This part closes the air cylinder of a robot tool changer and lies between its 56 mm body and the robot's wrist; 1,500 are needed a year. Heights count from the wrist face. Below it is a 25 H7 recess, at least 3.5 mm deep. The body's rear face lies at 2.5 mm, with a cylinder mouth 30.8 mm across and 3.2 mm deep, to be sealed against 0.7 MPa, and M3 threads on an 18 mm radius at 22.5° and every 90° on. The air that drives the piston forward enters the mouth at 225°, through a 1.5 mm hole centred at 5.3 mm, which the cover must not shut. Four M6 bolts pass on a 40 mm circle from 0°, and a 6 mm dowel at 135° on the same circle. The returning piston, with a rear face 19.2 mm across, must stop at 5.5 mm. A coil spring, 12.6 mm outside and of 1.2 mm wire, needs its seat at −1.8 mm and pushes with 41 N. A 3 mm guide pin must stand firmly 2.5 mm off the axis at 15°.

Everything here is round about one axis except the holes, so I turn it from 6061 bar and hard-anodise it against wear from spring and piston. A 30 µm layer adds 0.03 mm to an outside diameter, so boss and spigot are turned that much under the finished sizes given here, and the guide pin's hole is plugged in the bath to stay bare.

The spring seat lies below the wrist face, so the well has to reach into the centring boss. The boss is 24.98 mm across and 3 mm high, and 1.2 mm of floor remains under the spring. The well is a ring from 9.8 to 16.4 mm. Its core guides the spring's 10.2 mm bore, and its 3.3 mm width admits a 3 mm cutter. The same core holds the guide pin in a 2.98 mm hole, a 0.02 mm press.

A 30.77 mm spigot centres the cover in the mouth. Its groove takes an O-ring of 1 mm cord, squeezed 25 %. A 20 mm pad, 0.6 mm higher than the spigot, stops the piston. The spigot covers only the lowest 0.35 mm of the air hole, and the air enters through the gap around the pad.

The air pushes with 745 mm² × 0.7 = 522 N. Four countersunk M3 screws carry that on the bench, and the wrist bolts clamp the cover in service.

CAD program (CadQuery, mm):

```python
"""Rear cover. Origin: middle of the face that bears on the wrist flange."""

from math import cos, radians, sin
import cadquery as cq

BODY_D = 56
COVER_T = 2.5
CENTRING_D, CENTRING_H, CENTRING_PLAY = 25, 3, 0.02  # h7 boss for the 25 H7 recess of the robot's flange
EDGE = 0.3
BOLT_PCD = 40
BOLT_D = 6.6
BOLT_ANGLES = (0, 90, 180, 270)
DOWEL_ANGLE = 135
DOWEL_CLEAR_D = 6.2
BORE_LEAD = 0.5
MOUTH_D = 30.8
RECESS_EDGE = 0.15
M3_CLEAR = 3.4
PIN_PRESS = 0.02
SPIGOT_H, SPIGOT_LAND, SPIGOT_PLAY = 2.4, 0.7, 0.03
STOP_D, STOP_H = 20, 3  # the pad that the piston comes back to
COVER_SCREW_R = 18
COVER_SCREW_ANGLES = (22.5, 112.5, 202.5, 292.5)
COVER_SINK_D = 7.1
SPRING_BOSS_D = 9.8
SPRING_WELL_D = 16.4
SPRING_SEAT_DEPTH = 7.3
GUIDE_D = 3
GUIDE_R = 2.5
GUIDE_PRESSED = 6
GUIDE_SEAT_D = GUIDE_D - PIN_PRESS  # the pin is bought, so its hole is reamed under size
THIN_GLAND_DEPTH = 0.75
THIN_GLAND_W = 1.4
BALL_ANGLES = (15, 75, 135, 195, 255, 315)
GUIDE_ANGLE = BALL_ANGLES[0]


def polar(r, angle):
    return (r * cos(radians(angle)), r * sin(radians(angle)))


r, boss, spigot, stop = BODY_D / 2, (CENTRING_D - CENTRING_PLAY) / 2, (MOUTH_D - SPIGOT_PLAY) / 2, STOP_D / 2
step, top = COVER_T + SPIGOT_H, COVER_T + STOP_H
root, gland = MOUTH_D / 2 - THIN_GLAND_DEPTH, step - SPIGOT_LAND

section = [
    (0, -CENTRING_H), (boss - BORE_LEAD, -CENTRING_H), (boss, -CENTRING_H + BORE_LEAD), (boss, 0),
    (r - EDGE, 0), (r, EDGE), (r, COVER_T - EDGE), (r - EDGE, COVER_T),
    (spigot, COVER_T), (spigot, gland - THIN_GLAND_W), (root, gland - THIN_GLAND_W), (root, gland), (spigot, gland),
    (spigot, step - EDGE), (spigot - EDGE, step), (stop, step), (stop, top), (0, top),
]
cover = cq.Workplane("XZ").polyline(section).close().revolve(360, (0, 0), (0, 1))

# Spring well, guide pin seat, bolt and dowel holes, from the top
cover = (
    cover.copyWorkplane(cq.Workplane("XY", origin=(0, 0, top)))
    .circle(SPRING_WELL_D / 2)
    .circle(SPRING_BOSS_D / 2)
    .cutBlind(-SPRING_SEAT_DEPTH)
    .pushPoints([polar(GUIDE_R, GUIDE_ANGLE)])
    .cskHole(GUIDE_SEAT_D, GUIDE_SEAT_D + 2 * RECESS_EDGE, 90, GUIDE_PRESSED + 1)
    .pushPoints([polar(BOLT_PCD / 2, a) for a in BOLT_ANGLES])
    .hole(BOLT_D)
    .pushPoints([polar(BOLT_PCD / 2, DOWEL_ANGLE)])
    .hole(DOWEL_CLEAR_D)
)

# Cover screws, sunk into the flange face; y is reversed when seen from below
flange_face = cq.Plane(origin=(0, 0, 0), xDir=(1, 0, 0), normal=(0, 0, -1))
cover = (
    cover.copyWorkplane(cq.Workplane(flange_face))
    .pushPoints([polar(COVER_SCREW_R, -a) for a in COVER_SCREW_ANGLES])
    .cskHole(M3_CLEAR, COVER_SINK_D, 90)
)

result = cover
```
